A flat windscreen of an off-road vehicle is clamped between the hull's plate and a steel frame. Something must fill the space round the glass's edge, keep water out and hold the glass in place without loading it.

Datum: centre of the window.
- Glass: 680 × 360 mm, 12 mm thick, corner radius 50 mm. With its soft beds on both faces the stack is 20 mm thick when clamped.
- Clamping frame: 750 × 430 mm outside, corner radius 80 mm.
- Six M8 bolts at x = −280, 0 and 280 mm, y = ±197.5 mm. Each passes through a steel sleeve, 14 mm outside and 20 mm long, which takes the clamping force.
- Sun, frost, hosing down, and a hull that twists.
- 40 pieces a year.

The sleeves fix the gap at 20 mm, so a flat ring of 20 mm rubber fills it exactly and needs no moulded section. I cut it from EPDM sheet, which stands sun, frost and water. Forty a year wouldn't repay a mould.

The outside follows the clamping frame, 750 × 430 mm with 80 mm corners, so no edge stands out to catch water. The opening is 681 × 361 mm with 50 mm corners. That leaves 0.5 mm round the glass: the ring centres it, and the rubber gives way before the glass when the hull twists.

The band is 34.5 mm wide. Its six holes are 15 mm, an easy fit over the 14 mm sleeves, with at least 9.5 mm of rubber left on either side of each. The bolts pull on the sleeves and not on the ring, so the rubber isn't squeezed out towards the glass. But with no squeeze the bare ring doesn't keep water out: a sheet 0.5 mm too thin leaves a gap of 0.5 mm, and then only the soft beds stop the water. So each face gets a 3 mm bead of non-setting butyl sealant, all round between the holes and the glass: one before the ring is laid on the hull's plate, the other before the frame is bolted on. A bead has a section of 7 mm², which fills a gap of 0.5 mm over a width of 14 mm, more than the 9.5 mm of rubber between hole and glass. The beads are laid at fitting, so the model shows the ring alone.

CAD program (CadQuery, mm):

```python
"""Screen surround."""

import cadquery as cq

SCREEN = (620, 300)
GLASS_LAP = 30
SURROUND = 35
GLAZING_T = 20
SCREEN_BOLTS = [(x, s * (SCREEN[1] / 2 + GLASS_LAP + SURROUND / 2)) for s in (-1, 1) for x in (-280, 0, 280)]

opening = (
    cq.Workplane("XY")
    .rect(*[side + 2 * GLASS_LAP + 1 for side in SCREEN])
    .extrude(GLAZING_T)
    .edges("|Z")
    .fillet(50)
)

screen_surround = (
    cq.Workplane("XY")
    .rect(*[side + 2 * (GLASS_LAP + SURROUND) for side in SCREEN])
    .extrude(GLAZING_T)  # the sleeves leave it no squeeze: a 3 mm bead of butyl on each face keeps water out
    .edges("|Z")
    .fillet(80)
    .cut(opening)
    .cut(cq.Workplane("XY").pushPoints(SCREEN_BOLTS).circle(15 / 2).extrude(GLAZING_T))
)

result = screen_surround
```
